A winch's chain runs from a low sprocket up to the drum. This part forms the back, front and rear of its lower guard; a flat 3 mm sheet on the frame closes the fourth side. Crews must see the chain through it.

Datum: x from the rails' inner faces toward the drum, y rearward from the drum's axis, z up from the floor plate.
- Flat sheet: x 0 to 3.
- Chain: x 15.5 to 32.5.
- Upper sprocket: axis y 0, z 338; chain radius 61; hub 70.
- Lower sprocket: axis y -76.6, z 50, sliding to y -106.6; chain radius 44.5; hub 60.
- Upper guard: back face at x 37, down to z 312; rim's lower edge z 317, at y ±92. Its feet, 52 to 92 mm to the front and rear of the axis, stand on the rails at z 310 and reach in to x 9.
- Front rails: rear face at y -175.
- A sliding shield starts at x 43.
- Fitted from above over the lower sprocket.
- Openings to 4 mm: 2 mm from the chain. To 8 mm: 20 mm.

Chain oil, sun, rain. 200 a year.

Visibility and chain oil point to clear, UV-stabilised PET, which bears oil better than polycarbonate or acrylic. One 3 mm sheet is cut by laser and bent hot into a back and two walls, with 3 mm inside radius.

The back lies at x 38.5 to 41.5, between the upper guard and the shield with 1.5 mm to each. It rises to z 338, so it overlaps the guard by 26 mm. A 76 mm notch clears the upper hub. Below, a slot 96 mm wide is open at the bottom: the case drops over the lower hub, which can then slide 30 mm.

The walls lean with the chain. The front one keeps 3.5 mm from it at full slide. Each wall ends in a lip for glue, and a lower tab that locates in the flat sheet.

The front wall has a tongue on its top edge, 4 mm high from x 11 to 34, between the guard's foot and back. Without it, the gap under the guard's rim is 7 mm, and lies about 18 mm from a new chain and 12 at full slide, both short of 20. The tongue cuts the gap to just over 3 mm, which is allowed from 2 mm off the chain.

The part in CadQuery (millimetres):

```python
"""Chain case. Back and two walls, bent hot from one sheet. Both lips point to the rear, clear of the front rail and of the guard's foot.

X, Y and Z here are the brief's y, z and x, from the same origin."""

import math
import cadquery as cq

PROFILE = 30
FRAME_L = 600
FRAME_H = 310
FRAME_Z = 90  # underside above the floor
FRAME_TOP = FRAME_Z + FRAME_H
POST_X = (FRAME_L - PROFILE) / 2
PLATE_ROUND = 2
BLOCK_H = 28  # pillow block KP004
DRUM_Z = FRAME_TOP + BLOCK_H
CHAIN_PITCH = 12.7
CHAIN_LINKS = 70
DRUM_TEETH = 27
DRIVE_TEETH = 19
DRUM_SPROCKET_HUB = 70
DRIVE_SPROCKET_HUB = 60
GUARD_X = -264
GUARD_W = 31
TAKE_UP = 30  # the reducer slides so far forward, for 2 % of wear in the chain
CASE_X = PROFILE / 2 - POST_X  # its side lies against the left end rails
CASE_T = 3
CASE_BEND = 3  # inside radius
CASE_PLAY = 1.5  # between its back and the guard, and between its back and the shield
CASE_BACK = GUARD_X + GUARD_W + CASE_PLAY - CASE_X  # inner face of its back, from the rails
CASE_WALLS = ((-170, -90), (-25, 90))  # y of the front and the rear wall's middle, below and above
CASE_ENDS = (3, FRAME_H - 0.5)  # of those walls
CASE_ROOT = 6  # from a wall's middle to the corners of the back
CASE_LIP = 18  # from a wall's middle to the edge of its lip
CASE_TAB = 12  # the lower end of each wall runs straight on, into a notch in the side
CASE_RELIEF = (3, 10.5)  # between tab and lip: width, depth from the rails
CASE_RIM_TONGUE = (11, 34, 4)  # on the front wall's top edge, between the guard's foot and back: start and end from the rails, height
CASE_TOP = DRUM_Z - FRAME_Z  # back and side rise to the drum's axis, past the guard's edges
CASE_TOP_W = 150  # of the back
CASE_HUB_GAP = 3  # round the sprockets' hubs
SHIELD_HOLE = DRIVE_SPROCKET_HUB + 2 * CASE_HUB_GAP
REDUCER_BASE = 50
OUT_Z = FRAME_Z + REDUCER_BASE
Z = cq.Vector(0, 0, 1)
SIDES = (-1, 1)


def pitch_radius(teeth):
    return CHAIN_PITCH / 2 / math.sin(math.pi / teeth)


def chain_centres():
    """The distance between the sprockets at which the chain closes."""
    centres = DRUM_Z - OUT_Z
    for _ in range(6):
        lean = math.asin((pitch_radius(DRUM_TEETH) - pitch_radius(DRIVE_TEETH)) / centres)
        meshed = DRUM_TEETH * (0.5 + lean / math.pi) + DRIVE_TEETH * (0.5 - lean / math.pi)
        centres = (CHAIN_LINKS - meshed) * CHAIN_PITCH / 2 / math.cos(lean)
    return centres


OUT_Y = -math.sqrt(chain_centres() ** 2 - (DRUM_Z - OUT_Z) ** 2)


def case_walls():
    """The middle of the case's front and rear wall: its lower end, its run upward, and the way across it to the rear."""
    runs = [
        (cq.Vector(below, CASE_ENDS[0], 0), cq.Vector(above - below, CASE_ENDS[1] - CASE_ENDS[0], 0))
        for below, above in CASE_WALLS
    ]
    return [(start, run, run.cross(Z).normalized()) for start, run in runs]


def case_back():
    """Its slot drops over the small sprocket's hub and lets it slide forward; the large one's hub is lowered into its notch."""
    front, rear = [
        [start - across * (s * CASE_ROOT) + run * k for k in (0, 1)]
        for s, (start, run, across) in zip(SIDES, case_walls())
    ]
    slot = (
        cq.Workplane("XY", origin=(OUT_Y - TAKE_UP / 2, 0, CASE_BACK))
        .rect(SHIELD_HOLE + TAKE_UP, SHIELD_HOLE + 2 * REDUCER_BASE)
        .extrude(CASE_T)
        .edges("|Z")
        .fillet(SHIELD_HOLE / 2)
    )
    return (
        cq.Workplane("XY", origin=(0, 0, CASE_BACK))
        .polyline([front[0], *rear, (CASE_TOP_W / 2, CASE_TOP), (-CASE_TOP_W / 2, CASE_TOP), front[1]])
        .close()
        .extrude(CASE_T)
        .moveTo(0, CASE_TOP)
        .circle(DRUM_SPROCKET_HUB / 2 + CASE_HUB_GAP)
        .cutBlind(CASE_T)
        .edges("|Z")
        .edges(">Y")
        .fillet(PLATE_ROUND)
        .cut(slot)
    )


back, lip = CASE_BACK + CASE_T / 2, 1.5 * CASE_T
bend = CASE_BEND + CASE_T / 2  # radius at the middle of the sheet
case = case_back()
for s, (start, run, across) in zip(SIDES, case_walls()):
    end = cq.Plane(origin=start, xDir=across, normal=run * -1)
    h = s * CASE_T / 2
    wall = (
        cq.Workplane(end)
        .moveTo(-s * CASE_ROOT, back + CASE_T / 2)
        .lineTo(-s * bend, back + CASE_T / 2)
        .tangentArcPoint((h, back - bend), relative=False)
        .lineTo(h, lip + bend)
        .tangentArcPoint((bend, lip + h), relative=False)
        .lineTo(CASE_LIP, lip + h)
        .lineTo(CASE_LIP, lip - h)
        .lineTo(bend, lip - h)
        .tangentArcPoint((-h, lip + bend), relative=False)
        .lineTo(-h, back - bend)
        .tangentArcPoint((-s * bend, back - CASE_T / 2), relative=False)
        .lineTo(-s * CASE_ROOT, back - CASE_T / 2)
        .close()
        .extrude(-run.Length)
    )
    relief = (
        cq.Workplane(end)
        .rect(2 * CASE_LIP, CASE_RELIEF[1], centered=(True, False))
        .extrude(-(CASE_TAB + CASE_RELIEF[0]))
    )
    tab = cq.Workplane(end).rect(CASE_T, CASE_RELIEF[1], centered=(True, False)).extrude(-CASE_TAB)
    case = case.union(wall.cut(relief).union(tab))

start, run, across = case_walls()[0]
tongue = (  # narrows the gap under the guard's rim
    cq.Workplane(cq.Plane(origin=start + run + Z * CASE_RIM_TONGUE[0], xDir=across, normal=run * -1))
    .rect(CASE_T, CASE_RIM_TONGUE[1] - CASE_RIM_TONGUE[0], centered=(True, False))
    .extrude(-CASE_RIM_TONGUE[2])
)

result = case.union(tongue)
```
